The power button passes a finger's push to a small switch inside a drone. Datum: top of the circuit board at the switch's centre, x across, y to the tail, z up.

The switch body is 4.2 (x) × 2.8 × 1.4 mm high. Its plunger tops out at z 1.9, needs 2 N and travels 0.25 mm. The canopy above has an opening of 5.4 (x) × 8.1 mm with 2.4 mm corners. Its inner collar ends at z 3.75, and the outer skin there lies at about z 5.7, falling 7° towards the tail.

Nothing else holds the button: it must stand on the switch by itself while the canopy is lowered over it, and it must never fall out afterwards. Tolerances must not hold the switch down. 100,000 a year.

I mould it in ABS, which is stiff enough to pass on a 0.25 mm stroke. The cap is 5 × 7.7 mm, 0.2 mm clear of the opening all round. Its top slopes 7° with the skin and stands about 0.8 mm proud, with an oval dimple for the finger.

A flange of 6.6 × 9.3 mm keeps it in. The flange's top lies at z 3.4, so there is 0.35 mm of free rise below the collar, and no stack of tolerances presses the switch.

A 2 × 1.2 mm stem in the middle bears on the plunger. Two forks reach down round the ends of the switch with 0.2 mm of play, so the button stands upright until the canopy is on. They stop 0.45 mm above the board, which leaves 0.2 mm at full stroke. The cap is cored out round the stem to even the walls.

The part in CadQuery (millimetres):

```python
"""Button. x and y start at the switch's centre; the board's top, the brief's z 0, lies at z 23.1 here."""

import math

import cadquery as cq

BUTTON_L = 7.7
BUTTON_W = 5
BUTTON_R = 2.2
BUTTON_TOP = 29.6
BUTTON_SLOPE = 7
BUTTON_SEAT = 26.5
ABS_WALL = 0.95
BUTTON_FORK_PLAY, BUTTON_FORK_LIFT = 0.2, 0.45  # round the switch and over the board
BOARD_Z = 22.3
BOARD_T = 0.8
BOARD_TOP = BOARD_Z + BOARD_T
SWITCH, SWITCH_H = (4.2, 2.8, 1.4), 1.9


def rounded(width, length, radius):
    return cq.Sketch().rect(width, length).vertices().fillet(radius).reset()


def level(z):
    return cq.Workplane("XY", origin=(0, 0, z))


slope = math.radians(BUTTON_SLOPE)
top = cq.Plane(origin=(0, 0, BUTTON_TOP), xDir=(1, 0, 0), normal=(0, math.sin(slope), math.cos(slope)))

button = (
    level(BUTTON_SEAT)
    .placeSketch(rounded(BUTTON_W, BUTTON_L, BUTTON_R))
    .extrude(5, taper=0.6)
    .cut(cq.Workplane(top).box(20, 20, 10, centered=(True, True, False)))
    .faces(">Z")
    .edges()
    .fillet(0.6)
)

# an oval dimple
dimple = cq.Workplane(top).transformed(rotate=(180, 0, 0)).slot2D(4.2, 1.4, 90).extrude(0.25, taper=20)
button = button.cut(dimple)

# flange
flange = (
    level(BUTTON_SEAT)
    .placeSketch(rounded(BUTTON_W + 1.6, BUTTON_L + 1.6, BUTTON_R + 0.8))
    .extrude(-ABS_WALL)
)
button = button.union(flange)

# cored out round the stem
core = (
    level(BUTTON_SEAT - ABS_WALL)
    .placeSketch(
        rounded(BUTTON_W - 2 * ABS_WALL, BUTTON_L - 2 * ABS_WALL, BUTTON_R - ABS_WALL)
        .rect(BUTTON_W, 1.2, mode="s")
    )
    .extrude(2.5)
)
stem = level(BOARD_TOP + SWITCH_H).box(
    2, 1.2, BUTTON_SEAT - BOARD_TOP - SWITCH_H, centered=(True, True, False)
)
button = button.cut(core).union(stem)

# two forks round the switch's ends keep it standing there until the canopy is on
wide, long = (size + 2 * BUTTON_FORK_PLAY for size in SWITCH[:2])
forks = (
    level(BUTTON_SEAT - ABS_WALL)
    .placeSketch(
        rounded(wide + 2 * ABS_WALL, long + 2 * ABS_WALL, 0.9)
        .rect(wide, long, mode="s")
        .rect(BUTTON_W - 2 * ABS_WALL + 0.1, BUTTON_L, mode="s")
    )
    .extrude(BOARD_TOP + BUTTON_FORK_LIFT - BUTTON_SEAT + ABS_WALL)
)
button = button.union(forks)

result = button
```
